We want a coloured trim dish between a mower's drive wheel and its dark cover. Datum: wheel axis, z outward from the hub's inner face; mm.

- Wheel: bore radius 80.4 to 80.6, rim end at z 34.5, outer radius 84. Five catches, 12° wide, one at each spoke, stand in to radius 79.9 from z 30 to 33.
- Against turning: five Ø4.6 sockets at radius 50, 12° before each spoke, mouth at z 24.8.
- Axle nut and shaft end: within radius 8, out to z 31.3.
- Cover: floor z 27 to 29, rim radius 81.6 seated at z 36. Five hooks, one at each spoke, 9.4 wide, at radius 75.8 to 78.1, must grip under the dish at z 24.7.
- Colour must show through five cover windows. Corners along and across each spoke: (28, 16), (31, 31), (62, 21), (63.5, 11.5), plus 0.7 all round.

Mud, sun, hosing. It carries only the cover. 40,000 a year.

It is trim, so it should cost little and go on without screws. ASA keeps its colour in the sun, and one injection moulding does it all.

The dish has a 2 mm floor from z 24.8 to 26.8, just under the cover. A bead of 80.4 mm radius snaps past the catches at 79.9 mm, a 0.5 mm grip, and still clears the wheel's bore. Splits in the mould form it.

A flange 1.5 mm thick covers the end of the wheel's rim out to radius 84. The cover ends at 81.6, so a 2.4 mm ring of colour shows round it.

Five pads rise through the windows and stand 2.5 mm proud of the cover's floor. They are hollow underneath, with a 2 mm top, so the wall stays even and doesn't sink.

Five 4 mm pegs enter the sockets and stop the dish from turning. Slots 9° wide let the cover's hooks through to grip its underside. A 26 mm hole clears the axle nut.

CAD program (CadQuery, mm):

```python
"""Wheel insert. The green dish whose rim and five pads show round and through the cover."""

import math
import cadquery as cq

WHEEL_W = 34.5
RIM_R = 84
RIM_BORE = 80.4
CATCH_Z = 30
SPOKES = 5
COVER_FLOOR = (27, 29)
INSERT_BEAD_Z = 29.2
HOOK_R = 77.3
HOOK_ANGLE = 7
PAD = [(28, 16), (31, 31), (62, 21), (63.5, 11.5)]  # a green pad, along and across the spoke beside it
AXIS = (0, 0, 0), (0, 0, 1)


def tan(degrees):
    return math.tan(math.radians(degrees))


def revolved(angle, *points):
    """A half section (radius, z), revolved about z."""
    return cq.Workplane("XZ").polyline(points).close().revolve(angle, (0, 0, 0), (0, 1, 0))


def peg(radius, z0, z1, draft):
    """A downward boss: radius at z0, narrowing towards z1."""
    height = z0 - z1
    return cq.Solid.makeCone(radius, radius - height * tan(draft), height, cq.Vector(0, 0, z0), cq.Vector(0, 0, -1))


def pad_form(out, z0, z1):
    """A pad of the insert, grown by out at z0."""
    face = cq.Face.makeFromWires(cq.Wire.makePolygon([cq.Vector(x, y, 0) for x, y in PAD], close=True))
    outline = face.fillet2D(3, face.Vertices()).outerWire()

    def ring(grow, z):
        return outline.offset2D(grow)[0].moved(cq.Location(cq.Vector(0, 0, z)))

    return cq.Solid.makeLoft([ring(out, z0), ring(out - abs(z1 - z0) * tan(2), z1)], True)


low, high, wall = COVER_FLOOR[0] - 2.2, COVER_FLOOR[0] - 0.2, RIM_BORE - 0.7
outside = [(wall - 0.1, low), (wall + 0.7, INSERT_BEAD_Z), (wall + 0.7, CATCH_Z - 0.1), (wall - 0.05, CATCH_Z - 0.1), (wall + 0.05, WHEEL_W)]
inside = [(wall - 1.9, WHEEL_W + 1.5), (wall - 2.1, high)]
dish = revolved(360, (13, low), *outside, (RIM_R, WHEEL_W), (RIM_R - 0.02, WHEEL_W + 1.5), *inside, (13.1, high))

pad = cq.Workplane(obj=pad_form(0.3, high - 1, COVER_FLOOR[1] + 2.5))
hollow = cq.Workplane(obj=pad_form(-1.6, low, COVER_FLOOR[1] + 0.5))
pin = cq.Workplane(obj=peg(2, low + 1, low - 4, 1.5)).translate((50, 0, 0))
slot_angle = HOOK_ANGLE + 2
slot = revolved(slot_angle, (HOOK_R - 3.5, low), (HOOK_R + 0.2, low), (HOOK_R + 0.25, high), (HOOK_R - 3.5, high))

for k in range(SPOKES):
    turn = 360 * k / SPOKES
    dish = dish.union(pad.rotate(*AXIS, turn)).cut(hollow.rotate(*AXIS, turn))
    dish = dish.union(pin.rotate(*AXIS, turn - 12))
    dish = dish.cut(slot.rotate(*AXIS, turn - slot_angle / 2))  # slots for the cover's hooks

result = dish
```
